Design the beam that carries a 15 mm profile rail, 670 mm long with M4 screws at 60 mm pitch, across a therapy table. The rail's seat lies 19.5 mm above two frame tubes, each 40 mm wide, at 272 mm either side of the middle; M6 screws come up through them, 22 mm apart. Side walls meet the ends, 770 mm apart, with two M5 screws each, 20 mm apart and 9.75 mm below the rail's seat. Stop blocks need pairs of M4 threads, 14 mm apart, 345.5 mm from the middle. A carriage loads the rail with up to 280 N downward anywhere. The table is wheeled about, so weight counts. Yearly need: 200.

With 280 N at mid-span, the bending moment is 280 × 0.544 / 4 = 38 N m. Aluminium 6061-T6 flat bar, 40 mm wide, is light, mills well and holds threads.

Between the frame tubes the underside is relieved to a T, with a 4.5 mm flange and a 12 mm web. This takes out 0.56 kg and still leaves about 40 MPa at a screw hole and 1 mm of sag, without counting the steel rail. The relief stops at 248 mm, just before the tubes, so the bar bears on them with its full section.

Seat and shoulder are milled in one go. The shoulder is 2 mm high and as long as the rail, which is pushed against it and so lies straight. Between the tubes the M4 threads run down into the web; all other threads lie in the solid ends.

The part in FreeCAD (millimetres):

```python
"""Rail bed. Its milled seat is z = 0."""

import FreeCAD as App
import Part
from FreeCAD import Vector

TRAVERSE_HALF = 300
PITCH = {3: 0.5, 4: 0.7, 5: 0.8, 6: 1, 8: 1.25, 10: 1.5}
CORE = {3: 2.5, 4: 3.3, 5: 4.2, 6: 5, 8: 6.8, 10: 8.5}
LEG_X = 272
DECK_W = 780
SKIRT_T = 3
PLY_U = DECK_W / 2 - SKIRT_T
WALL_T = 2
BED_W = 40
BED_T = 19.5
BED_L = 2 * (PLY_U - WALL_T)
BED_WEB, BED_FLANGE, BED_RELIEF_L, BED_RELIEF_R = 12, 4.5, 496, 10  # between the frame tubes it is milled to a T
SHOULDER_H = 2  # each rail is pushed against a milled shoulder
BED_SCREW_Y = 11
BED_END_Y = 10
BRACKET_NECK = 64
RAIL_PITCH = 60
BUFFER_H = 8
TRAVERSE_STOP = TRAVERSE_HALF + BRACKET_NECK / 2 + BUFFER_H
CROSS_RAIL_L = 670
CROSS_RAIL_HOLES = [RAIL_PITCH * (k - 5) for k in range(11)]
MOUNT_BACK = 11
MOUNT_SCREWS = [(MOUNT_BACK / 2, -7), (MOUNT_BACK / 2, 7)]
UP = Vector(0, 0, 1)
DOWN = Vector(0, 0, -1)


def bore(d, depth, point, way):
    return Part.makeCylinder(d / 2, depth, point, way)


def tapped(d, depth, point, way):
    """A blind thread, with its core hole three pitches deeper."""
    return bore(d, depth, point, way).fuse(bore(CORE[d], depth + 3 * PITCH[d], point, way))


def mount_holes(front_stop, rear_stop):
    """Where the mounts at both ends are screwed down, along and across a rail."""
    return [(stop + s * x, y) for stop, s in ((front_stop, -1), (rear_stop, 1)) for x, y in MOUNT_SCREWS]


PROFILE_RAIL_WR = 15  # rail width

bed = Part.makeBox(BED_L, BED_W, BED_T, Vector(-BED_L / 2, -BED_W / 2, -BED_T))
shoulder = Part.makeBox(CROSS_RAIL_L, (BED_W - PROFILE_RAIL_WR) / 2, SHOULDER_H,
                        Vector(-CROSS_RAIL_L / 2, -BED_W / 2, 0))
bed = bed.fuse(shoulder).removeSplitter()

cuts = []
for y in (-BED_WEB / 2 - BED_W, BED_WEB / 2):
    relief = Part.makeBox(BED_RELIEF_L, BED_W, BED_T, Vector(-BED_RELIEF_L / 2, y, -BED_FLANGE - BED_T))
    upright = [e for e in relief.Edges if e.BoundBox.ZLength > BED_T / 2]
    cuts.append(relief.makeFillet(BED_RELIEF_R, upright))

for x, y in [(x, 0) for x in CROSS_RAIL_HOLES] + mount_holes(-TRAVERSE_STOP, TRAVERSE_STOP):
    cuts.append(tapped(4, 10, Vector(x, y, 0), DOWN))
for s in (-1, 1):
    for k in (-1, 1):
        cuts.append(tapped(6, 12, Vector(s * LEG_X, k * BED_SCREW_Y, -BED_T), UP))
        cuts.append(tapped(5, 12, Vector(s * BED_L / 2, k * BED_END_Y, -BED_T / 2), Vector(-s, 0, 0)))

result = bed.cut(cuts)
Part.show(result)
```
